- Drives a gripper's rod both ways by air at up to 8 bar, over 4.77 mm, with a spring helping one way.
- Datum: its lower stop face, z 0. The upper stop is a flat cover at z 15.33.
- Bore: Ø19, O-ring 16x1.5. In the upper position the bore widens from z 4; in the lower one air enters up to z 0.4. The seal must keep between them.
- Cover spigot: hollow Ø16.4, its rim at z 12.2 in the upper position.
- Spring: Ø13.6 outside, Ø10.6 inside, pushing up at z 13.93.
- Rod: Ø4.97, end at z 12.73 with an M2.5 thread, O-ring 5x1. The greatest pull is 296 N.
- A hub round the rod, Ø10.2, fills z 0 to 3 in the lower position.
- It carries a ring magnet, Ø18 outside, Ø16 inside, 2 high.
- Temperature: 5 to 60 °C. Yearly need: 1,000.

Rod, spring, seal and magnet share 15.3 mm of height, so the piston becomes a hat that houses the spring. I turn it from 7075-T6, mill the pocket round the rod's socket and anodise it.

The rim is 18.8 mm across and 4.5 mm high. Its seal groove is centred at 2.4 mm, between the lower air inlet and the bore's widening, and leaves 1.1 mm of wall to the 14.2 mm cup. The crown narrows to 15.8 mm, which clears the cover's hollow and gives the magnet a shoulder with 0.1 mm for glue all round.

The rod sits 6 mm deep in a socket 8.2 mm across, inside the spring. An O-ring there stops air passing from one side to the other along the rod. Above it, 2.6 mm of metal takes a countersunk M2.5 screw. The boss round this screw stands 0.2 mm proud, so only 10 mm touches the cover and air reaches the rest of the crown.

The part in FreeCAD (millimetres):

```python
"""Piston."""

import FreeCAD as App
import Part
from FreeCAD import Vector
from math import radians, tan

CLEAR = {1.6: 1.8, 2: 2.4, 2.5: 2.9, 3: 3.4}  # ISO 273 clearance holes
LEAD_IN = 0.3
HEIGHT = 37
STROKE, SLOPE = 4, 40  # travel of each gripper jaw; angle between the piston axis and the slopes by which the rod drives the jaws
RATIO = tan(radians(SLOPE))
TRAVEL = STROKE / RATIO
BORE_D, BORE_FLOOR = 19, 14
ROD_BORE = 5
ROD_M = 2.5
FLANGE_T = 1
GLAND_DEEP = 1.3
GLAND_W = 2
THIN_GLAND_DEEP = 0.8
THIN_GLAND_W = 1.4
SPRING_Z = BORE_FLOOR + FLANGE_T
SPRING = {"wire": 1.5, "outer": 13.6, "active_coils": 5.5, "free_length": 30, "fitted_length": 18.7}  # coiled to EN 15800 grade 2
PISTON_Z = SPRING_Z + TRAVEL
PISTON_D, RIM_H, PISTON_SEAL_Z = 18.8, 4.5, 2.4
CUP_D, CROWN_T, BOSS_D = 14.2, 1.2, 10
CUP_DEEP = SPRING["fitted_length"] - TRAVEL
ROD_END, ROD_SEAT, SOCKET_D, SOCKET_SEAL_Z = 32.5, 6, 8.2, 2  # the rod's H7 socket inside the spring, and its O-ring
SOCKET_Z = ROD_END - ROD_SEAT
MAGNET_BORE = 16
GLUE_PLAY = 0.2
CROWN_D = MAGNET_BORE - GLUE_PLAY
PISTON_SINK_D = 5.8
COVER_T = 1.8
COVER_SUNK = 0.1  # the cover lies this far below the housing's top
COVER_TOP = HEIGHT - COVER_SUNK
COVER_Z = COVER_TOP - COVER_T
PISTON_H = COVER_Z - PISTON_Z

r, cup, crown, boss, seat = PISTON_D / 2, CUP_D / 2, CROWN_D / 2, BOSS_D / 2, ROD_BORE / 2
top, hole, sink = CUP_DEEP + CROWN_T, CLEAR[ROD_M] / 2, PISTON_SINK_D / 2
socket, mouth, floor = SOCKET_D / 2, SOCKET_Z - PISTON_Z, ROD_END - PISTON_Z
gland, thin_gland = BORE_D / 2 - GLAND_DEEP, seat + THIN_GLAND_DEEP
seal = mouth + SOCKET_SEAL_Z

points = [
    (cup + LEAD_IN, 0), (r - LEAD_IN, 0), (r, LEAD_IN),
    # piston seal gland
    (r, PISTON_SEAL_Z - GLAND_W / 2), (gland, PISTON_SEAL_Z - GLAND_W / 2),
    (gland, PISTON_SEAL_Z + GLAND_W / 2), (r, PISTON_SEAL_Z + GLAND_W / 2),
    (r, RIM_H), (crown, RIM_H), (crown, top - LEAD_IN),
    (crown - LEAD_IN, top), (boss, top), (boss, PISTON_H), (sink, PISTON_H), (hole, PISTON_H - sink + hole), (hole, floor),
    (seat, floor),
    # rod O-ring gland
    (seat, seal + THIN_GLAND_W / 2), (thin_gland, seal + THIN_GLAND_W / 2),
    (thin_gland, seal - THIN_GLAND_W / 2), (seat, seal - THIN_GLAND_W / 2),
    (seat, mouth + LEAD_IN), (seat + LEAD_IN, mouth), (socket, mouth), (socket, CUP_DEEP),
    (cup, CUP_DEEP), (cup, LEAD_IN),
]
profile = Part.makePolygon([Vector(x, 0, z) for x, z in points + points[:1]])
piston = Part.Face(profile).revolve(Vector(0, 0, 0), Vector(0, 0, 1), 360)

result = piston
Part.show(result)
```
